Microplates are read at up to 40 °C in a dark chamber. This part hangs under the chamber's roof and warms the wells from above while the plate moves below it.

Datum: the fluorescence beam, which is vertical.

- Roof: M3 threads 80 mm to each side, 60 mm ahead and 80 mm behind. The part hangs 5 mm below it.
- The tallest microplate passes 12 mm below the roof.
- Well centres sweep 103.5 mm to each side, from 67.5 mm ahead to 99.5 mm behind.
- A second beam stands 32 mm behind the first. A silica pane, 16 x 1 mm, closes each beam's way from above.
- A foil heater, 96 mm wide, 146 mm long and 30 W, is glued on top.
- The heater's leads rise through a grommet that begins 98 mm behind.
- The chamber is 271 mm wide, and its front wall is 85 mm ahead.
- Stray light must be low. Quantity: 1,000 a year.

Heat from a 96 mm wide foil must reach wells that sweep over 207 mm, so the plate has to conduct well sideways. I take 2 mm aluminium 6061-T6, laser cut because it is a flat outline with holes, and anodise it black.

It is 230 mm wide, 11.5 mm more than the outermost wells on each side. If the 30 W leaves evenly, 8.7 W flows out past each edge of the foil. The drop to the plate's edge is then 8.7 x 0.0335 / (167 x 0.00034) = 5 K. At 1 mm thickness it would be 10 K.

The length of 170 mm reaches from 75 mm ahead of the beam to 95 mm behind. The rearmost wells stand out by 4.5 mm at the end of their travel. I accept that, so that the leads have room to rise into their grommet.

Two 12 mm holes pass the beams and leave a 2 mm ledge under each pane. Spacers, screws and plate together take under 9 of the 12 mm of height.

CAD program (FreeCAD, mm):

```python
"""Heated plate. y runs to the rear and z up from the lower face; the fluorescence beam stands at x = 0, y = -65."""

import FreeCAD as App
import Part
from FreeCAD import Vector

CLEAR = {2: 2.4, 2.5: 2.9, 3: 3.4, 4: 4.5}
HEATER_SIZE = (230, 170)
HEATER_Y = -55
HEATER_T = 2
HEATER_HOLES = [(x, HEATER_Y + y) for x in (-80, 80) for y in (-70, 70)]
PANE_HOLE = 12
AXIS_Y = -65
ABS_Y = 32
BEAMS = [(0, AXIS_Y), (0, AXIS_Y + ABS_Y)]


def holes(d, depth, points):
    return [Part.makeCylinder(d / 2, depth, Vector(x, y, 0)) for x, y in points]


corner = Vector(-HEATER_SIZE[0] / 2, HEATER_Y - HEATER_SIZE[1] / 2, 0)
plate = Part.makeBox(HEATER_SIZE[0], HEATER_SIZE[1], HEATER_T, corner)
plate = plate.makeFillet(5, [e for e in plate.Edges if e.BoundBox.ZLength > HEATER_T / 2])
plate = plate.cut(holes(PANE_HOLE, HEATER_T, BEAMS))
plate = plate.cut(holes(CLEAR[3], HEATER_T, HEATER_HOLES))

result = plate
Part.show(result)
```
